- Stands between the active root of a soft robot's arm and its limp tail: it seals one and carries the other.
- Datum: centre of the root's thin end, z toward the tail. The arm curls in the x-z plane.
- Root: 9 mm round at z = 0, with two D-shaped air chambers. Each has a radius of 3.3 mm about the centre, a flat 0.95 mm from the x-z plane, and 0.7 mm corners.
- Tail: very soft silicone, 9 mm round where it begins at z = 1. It has a set curve, which must lie in the plane of the curl.
- Air at 0.45 bar pushes outward with about 1 N.
- The tail's drag bends the joint with up to 5 N mm, first one way and then the other.
- 40 are needed each year, for use in fresh water.

Sealing comes first. Two D-shaped plugs go 1.5 mm into the chambers with 0.15 mm left all round for fresh silicone, so air would have to get past a wall as well as a face. A 1 mm disc covers the end of the root.

A plain butt joint to the tail would peel under the alternating drag, and nothing would set the tail's angle. So a tenon stands on the disc, 5 mm long and 5 by 3 mm at its foot, with rounded sides. Being flat, it holds the tail's curve in the plane of the curl, though it would also accept the tail turned by half a turn; the technician has to watch that. It leaves at least 1.8 mm of soft tail round it.

I use silicone of Shore 40A, stiffer than the tail that it carries. A rounded bead, 10 mm across, runs round the disc, and the mould parts there. The tenon tapers by 4° to leave the mould and enter the tail.

The model, in build123d:

```python
"""Tip cap. Stiff silicone: it shuts both chambers and carries the tail."""

from build123d import *

BOND = 0.15  # film of fresh silicone in a seat, more than the moulds scatter
LEAD_IN = 0.4
ROOT_L, ROOT_BASE_D, ROOT_TIP_D = 40, 15, 9
CHAMBER_BASE_D = 10
CHAMBER_TIP_D = 6.6
SKIN_T = 0.5  # thin, so that the thread encloses much area and the stiff side bends easily
WEB_T = 0.5
LINER_WALL = 0.5  # on the flat side; the round side fills out to the thread
CORE_CORNERS, AIR_CORNERS = (2.5, 1.2), (1.2, 0.7)  # radii under the thread and inside the liner, at base and tip
THREAD_D = 0.2
CHAMBER_WALL = LINER_WALL + THREAD_D
AIR, UNDER_THREAD, OVER_THREAD = 0, LINER_WALL, CHAMBER_WALL  # the faces of a chamber's wall, by their distance from the air on the flat side
CAP_T, PLUG_H = 1, 1.5
SKIN_L = ROOT_L - CAP_T
SEAM_BEAD_D = 10  # the ring that stands proud between root and tail
TENON_W, TENON_T, TENON_L, TENON_DRAFT = 5, 3, 5, 4  # it centres the tail and sets its curve in the plane of the curl


def on_root(s):
    return Pos(0, 0, s)


def tapered(base_d, tip_d, s, length=SKIN_L):
    """The radius of a cone at s."""
    return (base_d + (tip_d - base_d) * s / length) / 2


CHAMBERS = [Rot(0, 0, 0), Rot(0, 0, 180)]  # left and right


def chamber_radius(s, face):
    if face == AIR:
        return tapered(CHAMBER_BASE_D, CHAMBER_TIP_D, s)
    return tapered(ROOT_BASE_D, ROOT_TIP_D, s) - SKIN_T - (OVER_THREAD - face)


def chamber_corner(s, face):
    base, tip = AIR_CORNERS if face == AIR else (radius + face - UNDER_THREAD for radius in CORE_CORNERS)
    return tapered(2 * base, 2 * tip, s)


def chamber_section(s, face, less=0):
    """The D shape inside one face of the left chamber's wall, at s along the root; less is taken off all round."""
    radius = chamber_radius(s, face) - less
    with BuildSketch() as section:
        Circle(radius)
        with Locations((0, WEB_T / 2 + CHAMBER_WALL - face + less + radius)):
            Rectangle(4 * radius, 2 * radius, mode=Mode.INTERSECT)
        fillet([v for v in section.vertices() if abs(v.X) > radius / 2], chamber_corner(s, face) - less)
    return on_root(s) * section.sketch


def tenon(more=0):
    """The tail's flat, tapered tenon; more is added all round."""
    with BuildPart() as part:
        with BuildSketch():
            SlotOverall(TENON_W + 2 * more, TENON_T + 2 * more, rotation=90)
        extrude(amount=TENON_L + more, taper=TENON_DRAFT)
        fillet(part.edges().group_by(Axis.Z)[-1], TENON_T / 4)
    return part.part


plugs, peg = [side * on_root(-SKIN_L) * chamber_section(SKIN_L, AIR, BOND) for side in CHAMBERS], tenon()
with BuildPart() as part:
    with BuildSketch(Plane.XZ):
        with BuildLine():
            Polyline((ROOT_TIP_D / 2, 0), (0, 0), (0, CAP_T), (ROOT_TIP_D / 2, CAP_T))
            ThreePointArc((ROOT_TIP_D / 2, CAP_T), (SEAM_BEAD_D / 2, CAP_T / 2), (ROOT_TIP_D / 2, 0))
        make_face()
    revolve(axis=Axis.Z)
    for plan in plugs:
        extrude(plan, PLUG_H, dir=(0, 0, -1))
    chamfer(part.edges().group_by(Axis.Z)[0], LEAD_IN)
    with Locations((0, 0, CAP_T)):
        add(peg)

result = part.part
```
